Over a robot's washing brush, 150 mm across and 1,128 mm long, a cover must catch the spray and carry six water nozzles. From the brush's axis, a slotted beam's face lies 77 mm behind, with M5 nuts 20 mm up; the end plates stand 1,190 mm apart, and corner angles on the beam reach 30 mm in from them and 30 mm up. The nozzles, at 196 mm pitch and 14 mm ahead of the axis, pass a G1/8 thread through the cover and hang 14 mm below it, and an 8 mm rib at each end is held by two M3 screws. It hangs on a head that people lift by hand, so it should be light; 200 a year.

A quarter-round sheet follows the brush with little metal: 1.2 mm 5052-H32, laser-cut and rolled once to 69 mm inside radius. At 1,150 mm long and 156 mm unrolled it weighs about 0.58 kg.

The top is set by the nozzles. With its underside 94 mm above the axis, their tips clear the bristles by about 5 mm. The sheet ends 27 mm ahead of the axis, beyond the nozzle holes, which are 10 mm for the 9.7 mm thread.

The back lies flat on the beam, under five M5 screws, and its lower corners are notched to clear the corner angles by 1 mm. The front corners are rounded to 4 mm.

Holes in the curve are drilled after rolling, because rolling would stretch them. White powder coating keeps the water off the metal.

The model, in build123d:

```python
"""Hood. X forward, Y left, Z up along the beam's face; the origin is 133 mm behind the brush's axis, level with it and midway along it."""

import math
from functools import cache
from build123d import *

CLEAR = {3: 3.4, 4: 4.5, 5: 5.5, 6: 6.6, 8: 8.5}  # clearance holes
CELL = 20
HEAD_BEAM_X, HEAD_Y = 46, 595
HEAD_FACE = HEAD_BEAM_X + CELL / 2
HEAD_H = 3 * CELL
CORNER_LEGS = (45, 30)
HOOD_Y, HOOD_T, HOOD_R, HOOD_TOP, HOOD_FRONT, HOOD_HEEL = 575, 1.2, 69, 94, 160, 12
HOOD_BACK = HEAD_FACE + HOOD_T
HOOD_CENTRE = (HOOD_BACK + HOOD_R, HOOD_TOP - HOOD_R)
HOOD_FOLD = [(HOOD_BACK, HOOD_HEEL), (HOOD_BACK, HOOD_TOP), (HOOD_FRONT, HOOD_TOP)]
HOOD_NOTCH = (HEAD_Y - CORNER_LEGS[1] - 1, HEAD_H / 2 + 1)
HOOD_SCREW_Y = (-540, -270, 0, 270, 540)
RIB_T = 8
RIB_SCREW = 6
RIB_SCREW_ANGLE = 55
NOZZLE_X = 147
NOZZLE_PITCH = 196
NOZZLES = 6
NOZZLE_Y = [(k - (NOZZLES - 1) / 2) * NOZZLE_PITCH for k in range(NOZZLES)]
DOWN = (Align.CENTER, Align.CENTER, Align.MAX)
CUT = Mode.SUBTRACT


def turn_at(a, b, c):
    """Degrees by which the path a, b, c turns left at b."""
    return (math.degrees(math.atan2(c[1] - b[1], c[0] - b[0]) - math.atan2(b[1] - a[1], b[0] - a[0])) + 180) % 360 - 180


def rounded_path(corners, radii):
    """Lines through the corners, joined by arcs; a radius of 0 leaves a corner sharp."""
    last = Vector(corners[0])
    for a, b, c, r in zip(corners, corners[1:], corners[2:], radii):
        turn, here = turn_at(a, b, c), Vector(b)
        reach = r * math.tan(math.radians(abs(turn) / 2))
        start, end = here + (Vector(a) - here).normalized() * reach, here + (Vector(c) - here).normalized() * reach
        Line(last, start)
        if r:
            RadiusArc(start, end, -math.copysign(r, turn))
        last = end
    Line(last, Vector(corners[-1]))


def folded(corners, thickness, radii, plane):
    """Section of a bent sheet: corners of one face, the metal on their left, inside radii at the bends."""
    radii = radii if isinstance(radii, list) else [radii] * (len(corners) - 2)
    turns = [turn_at(*three) for three in zip(corners, corners[1:], corners[2:])]
    lefts = [(Vector(b) - Vector(a)).normalized().rotate(Axis.Z, 90) for a, b in zip(corners, corners[1:])]
    others = [tuple(Vector(p) + (m + n) * thickness / (1 + m.dot(n)))[:2] for p, m, n in zip(corners, lefts[:1] + lefts, lefts + lefts[-1:])]
    with BuildSketch(plane) as section:
        with BuildLine():
            rounded_path(corners, [r + thickness * (t > 0) for r, t in zip(radii, turns)])
            rounded_path(others, [r + thickness * (t < 0) for r, t in zip(radii, turns)])
            Line(corners[0], others[0])
            Line(corners[-1], others[-1])
        make_face()
    return section.sketch


def through(d, depth):
    Cylinder(d / 2, depth, align=DOWN, mode=CUT)


def facing(x, y, z, out, along=None):
    """A place whose Z axis points out."""
    along = along or ((1, 0, 0) if abs(out[0]) < 0.9 else (0, 1, 0))
    return Location(Plane((x, y, z), x_dir=along, z_dir=out))


def rib_screws(lift):
    """The two screws of a hood rib, lift outside the hood's inner face: (x, z, lean back in degrees)."""
    x, z = HOOD_CENTRE
    lean = math.radians(RIB_SCREW_ANGLE)
    return [(x + RIB_SCREW, HOOD_TOP + lift, 0), (x - (HOOD_R + lift) * math.sin(lean), z + (HOOD_R + lift) * math.cos(lean), RIB_SCREW_ANGLE)]


@cache
def make_hood():
    with BuildPart() as hood:
        extrude(folded(HOOD_FOLD, HOOD_T, HOOD_R, Plane.XZ), amount=HOOD_Y, both=True)
        fillet(hood.edges().filter_by(Axis.Z).group_by(Axis.X)[-1], 4)
        with Locations(*[(HOOD_BACK, side * HOOD_Y, HOOD_NOTCH[1]) for side in (-1, 1)]):
            Box(CELL, 2 * (HOOD_Y - HOOD_NOTCH[0]), HEAD_H, align=DOWN, mode=CUT)  # room for the corner angles
        with Locations(*[facing(HOOD_BACK, y, CELL, (1, 0, 0)) for y in HOOD_SCREW_Y]):
            through(CLEAR[5], HOOD_T)
        with Locations(*[(NOZZLE_X, y, HOOD_TOP + HOOD_T) for y in NOZZLE_Y]):
            through(10, HOOD_T)
        with Locations(*[Location((x, side * (HOOD_Y - RIB_T / 2), z), (0, -lean, 0)) for side in (-1, 1) for x, z, lean in rib_screws(HOOD_T)]):
            through(CLEAR[3], 2 * HOOD_T)
    return hood.part


result = make_hood()
```
